- Carries 577 A at 400 V from one low-voltage coil to its bushing, in hot transformer oil.
- Datum: middle of the tank floor; x along the core, y toward the high-voltage side, z up, in mm.
- Coil: aluminium foil 400 wide, z 230 to 630, centred on x 368. The lead joins the first turn along its whole width, in a slot 64 wide between y -92.5 and -98.85.
- Way out: x 338 to 398, below z 680.5. Stay 30 above the high-voltage coil's end at z 630.
- Core clamp: forward to y -142.8, z 686.5 to 813.5.
- Another lead leaves by the same way out, its top at z 666, and crosses in front at y -190.
- Tap board: from z 917 up, x 215 to 455.
- Bushing stem: M20 at x 180, y -110. Its 38.1 collar faces down at z 988.1.
- 120 a year.

The lead must collect current along 400 mm of foil, get round the clamp and end 188 mm to one side. I make it of aluminium, so that it welds to the foil.

- **Section:** 45 × 6.35 mm fills the slot's depth and carries 577 / 286 = 2.0 A/mm².
- **Sidestep:** it is laser cut in the flat, so the bar needs no edgewise bend. It ends at z 920, and its edge is then at x 202.5, clear of the tap board.
- **Bends:** there are three, all the flat way, with 10 mm inside radius. The first turns the lead out at z 680, nearly 44 mm above the high-voltage coil and 7.65 mm above the other lead. The second sends it up at y -155, 12 mm in front of the clamp. The third brings the pad in under the stem.
- **Pad:** it is wider than the 38.1 mm collar, so the whole collar bears on it round the 21 mm hole.

CAD program (build123d, mm):

```python
"""Lead C."""

from build123d import *

PLATE_6 = 6.35
CLEAR = {4: 4.5, 5: 5.5, 6: 6.6, 8: 9, 10: 11, 12: 13.5, 16: 17.5, 20: 21}  # clearance holes
LENGTH = 3000
TANK_L = 1140
TANK_W = 460
FIN_WALL_Z = 190
FIN_WALL_H = 800
FIN_LAP = 12.7
RIM = (50.8, 50.8, PLATE_6)
GASKET_STOP_D = 5
RIM_TOP = FIN_WALL_Z + FIN_WALL_H - FIN_LAP + RIM[1]
COVER_UNDER = RIM_TOP + GASKET_STOP_D
CORE_STEPS = ((180, 60), (160, 102), (130, 138), (100, 160), (60, 180))  # strip width, stack thickness over that packet
CORE_W = CORE_STEPS[0][0]
CORE_T = CORE_STEPS[-1][1]
LEG_PITCH = 368
WINDOW_H = 460
FOOT_H = 20
YOKE_Z = (FOOT_H + CORE_W / 2, FOOT_H + 1.5 * CORE_W + WINDOW_H)
LEG_X = (-LEG_PITCH, 0, LEG_PITCH)
COIL_H = 400
COIL_Z = (sum(YOKE_Z) - COIL_H) / 2
COIL_TUBE = (191, 195)
TUBE_FLAT = (CORE_T + 1) / 2  # the foil runs flat over its lead bars
START_FLAT = TUBE_FLAT + (COIL_TUBE[1] - COIL_TUBE[0]) / 2
LEAD_W, LEAD_BEND = 45, 10
START_LEAD = (-START_FLAT, 50, -155)
LEAD_SLANT = (730, 920)
LV_PITCH = 120
LV_BUSHING_Y = -110
LV_BUSHING_X = [(k - 1.5) * LV_PITCH for k in range(4)]  # neutral first
LV_LOWER_H = 35
LV_COLLAR_H = 10
LEAD_TOP = COVER_UNDER - LV_LOWER_H - LV_COLLAR_H


def outline(corners, plane=Plane.XY):
    """A closed outline through corners (u, v), (u, v, radius) or (u, v, -chamfer)."""
    with BuildSketch(plane) as sketch:
        Polygon(*[c[:2] for c in corners], align=None)
        for u, v, size in (c for c in corners if len(c) > 2):
            (fillet if size > 0 else chamfer)(sketch.vertices().sort_by_distance((u, v, 0))[0], abs(size))
    return sketch.sketch


def folded(path, thick, plane, radius=None):
    """The section of a bent sheet. The path is one of its faces; the metal lies to the left of it."""
    radius = radius or thick
    ways = [(Vector(b) - Vector(a)).normalized() for a, b in zip(path, path[1:])]
    near, far = [], []
    for point, come, go in zip(path, [ways[0], *ways], [*ways, ways[-1]]):
        across = Vector(point) + Vector(-come.Y - go.Y, come.X + go.X) * (thick / (1 + come.dot(go)))
        turn = come.cross(go).Z
        radii = ((), ()) if abs(turn) < 1e-9 else ((radius,), (radius + thick,))[::1 if turn < 0 else -1]
        near.append((*point, *radii[0]))
        far.append((across.X, across.Y, *radii[1]))
    return outline(near + far[::-1], plane)


def pattern(sketch, spots, plane):
    return Sketch([plane.location * Pos(*spot) * sketch.face() for spot in spots])


def circles(d, spots=((0, 0),), plane=Plane.XY):
    with BuildSketch() as sketch:
        Circle(d / 2)
    return pattern(sketch.sketch, spots, plane)


def pierce(*sketches, depth=2 * LENGTH):
    """Cuts the sketches through the piece that is being built, or to a depth each side of their planes."""
    for sketch in sketches:
        extrude(Pos(sketch.faces()[0].normal_at() * -depth) * sketch, 2 * depth, mode=Mode.SUBTRACT)


def coil_lead(flat, leaves, above, rises, bushing_x):
    """A lead cut to a flat outline. It runs up the whole height of the coil, and is bent round the clamp to a bushing's stem."""
    stub, pad = COIL_Z + COIL_H + above, LEAD_TOP - PLATE_6
    with BuildPart() as lead:
        extrude(folded([(leaves, COIL_Z), (leaves, stub), (rises, stub), (rises, pad), (LV_BUSHING_Y + LEAD_W / 2, pad)], PLATE_6, Plane.YZ, LEAD_BEND), TANK_L / 2, both=True)
        extrude(flat, TANK_W, mode=Mode.INTERSECT)
        pierce(circles(CLEAR[20], [(bushing_x, LV_BUSHING_Y)], Plane.XY.offset(pad)), depth=2 * PLATE_6)
    return lead.part


phase = 2

low, high = LEG_X[phase] + LEAD_W / 2, LV_BUSHING_X[phase + 1] + LEAD_W / 2
flat = folded([(low, COIL_Z), (low, LEAD_SLANT[0]), (high, LEAD_SLANT[1]), (high, COVER_UNDER)], LEAD_W, Plane.XZ, LEAD_BEND)

result = coil_lead(flat, *START_LEAD, LV_BUSHING_X[phase + 1])
```
